One flat base carries all the inner units of a bench reader, about 8 kg. Coordinates run from the case's front left corner. It rests on seven bosses with M4 inserts: (42,42), (290,42), (540,78), (42,366), (235,366), (540,332), (290,100). M4 fixings from above: chamber legs (60,60), (401,60), (60,258), (401,258); rim posts (39,100), (39,300), (200,39), (385,39), (541,110), (541,285); optics boxes at x 80, 165, 270, 355, each at y 280 and 372; modules (442,306), (534,306), (289,245), (361,245), (109,180), (191,180); rear panel (440,362), (530,362). M4 from below: power supply (445,68), (495,68), (445,218), (495,218); earth stud (505,347). Drains up to 8 mm wide pass at (218,75) and (218,57). Drips run down the supply's left side, x 411, anywhere from y 35.5 to 233, and must get through. The tub leaves x 31 to 550, y 30 to 378. Annual need: 1,000.

The units hold optics that must stay in line, so they share one plate instead of standing on a moulded floor. It is 516 x 345 mm, laser-cut from 5052 aluminium and left flat.

The thickness is 4 mm because 26 of the fixings are M4 threads tapped straight into it; that gives a thread as long as its diameter, with no nuts to reach from below. The plate weighs 516 x 345 x 4 mm³ x 2.68 g/cm³ = 1.9 kg, about a third of the same plate in steel.

The seven holes over the bosses are 5.5 mm wide for M4 screws, which takes up the tolerance of a large moulding. The supply and the earth stud have 4.5 mm clearance holes, the drains 10 mm ones. Three slots, 30 x 6 mm, lie along the supply's left side and let drips fall through, but as drawn they cover only 82 mm of the 197.5 mm where drips come down, as x 411 crosses their round ends; the rest lands on the plate beside the mains supply. Before the plate is made, the slots must grow to 64 x 6 mm and move to x 411, centred at y 67.5, 134.5 and 201.5. That leaves bridges of 3 mm, narrower than a drop of about 5 mm, which so runs off into a slot, and 5 mm of metal beside the leg's thread at (401,60).

CAD program (CadQuery, mm):

```python
"""Chassis. z is measured up from the bench."""

import cadquery as cq

CHASSIS_X, CHASSIS_Y, CHASSIS_Z = (32, 548), (32, 377), (21, 25)
CHASSIS_SCREWS = [(42, 42), (290, 42), (540, 78), (42, 366), (235, 366), (540, 332), (290, 100)]
RIM_POSTS = [(39, 100), (39, 300), (200, 39), (385, 39), (541, 110), (541, 285)]
LEGS, DRAIN, HOSE_AT = [(60, 60), (401, 60), (60, 258), (401, 258)], (218, 75), (218, 57)
SUPPLY_AT = (470, 143)
SUPPLY_W = 115
SUPPLY_HOLES = (50, 150)
UNITS = {"Flash lamp": ((488, 306), (80, 60, 60)), "Photomultiplier": ((325, 245), (60, 36, 30)), "Path selector": ((150, 180), (70, 60, 30))}
PANEL_SCREWS = [(440, 362), (530, 362)]
EARTH = (505, 347)
MONO_AT = [(275, 326), (85, 326)]
MONO_EARS = [(x, y) for x in (-5, 80) for y in (-46, 46)]


def about(centre, size):
    return centre - size / 2, centre + size / 2


def corners(at, dx, dy):
    return [(x, y) for x in about(at[0], dx) for y in about(at[1], dy)]


def moved(points, by):
    return [(x + by[0], y + by[1]) for x, y in points]


MONO_SCREWS = [p for at in MONO_AT for p in moved(MONO_EARS, at)]
UNIT_SCREWS = [(x, at[1]) for at, size in UNITS.values() for x in about(at[0], size[0] + 12)]
CHASSIS_TAPS = {4: RIM_POSTS + LEGS + MONO_SCREWS + UNIT_SCREWS + PANEL_SCREWS}

thickness = CHASSIS_Z[1] - CHASSIS_Z[0]

chassis = (
    cq.Workplane("XY", origin=(0, 0, CHASSIS_Z[1]))
    .moveTo(CHASSIS_X[0], CHASSIS_Y[0])
    .rect(CHASSIS_X[1] - CHASSIS_X[0], CHASSIS_Y[1] - CHASSIS_Y[0], centered=False)
    .extrude(-thickness)
    .edges("|Z")
    .fillet(4)
    .pushPoints(CHASSIS_SCREWS)
    .hole(5.5)
    .pushPoints(corners(SUPPLY_AT, *SUPPLY_HOLES) + [EARTH])
    .hole(4.5)
    .pushPoints([DRAIN, HOSE_AT])
    .hole(10)
    .pushPoints([(SUPPLY_AT[0] - SUPPLY_W / 2 - 4, y) for y in (100, 140, 180)])
    .slot2D(30, 6, 90)  # for the drips down the supply's left side
    .cutBlind(-thickness)
)
for d, points in CHASSIS_TAPS.items():
    chassis = chassis.pushPoints(points).hole(d)

result = chassis
```
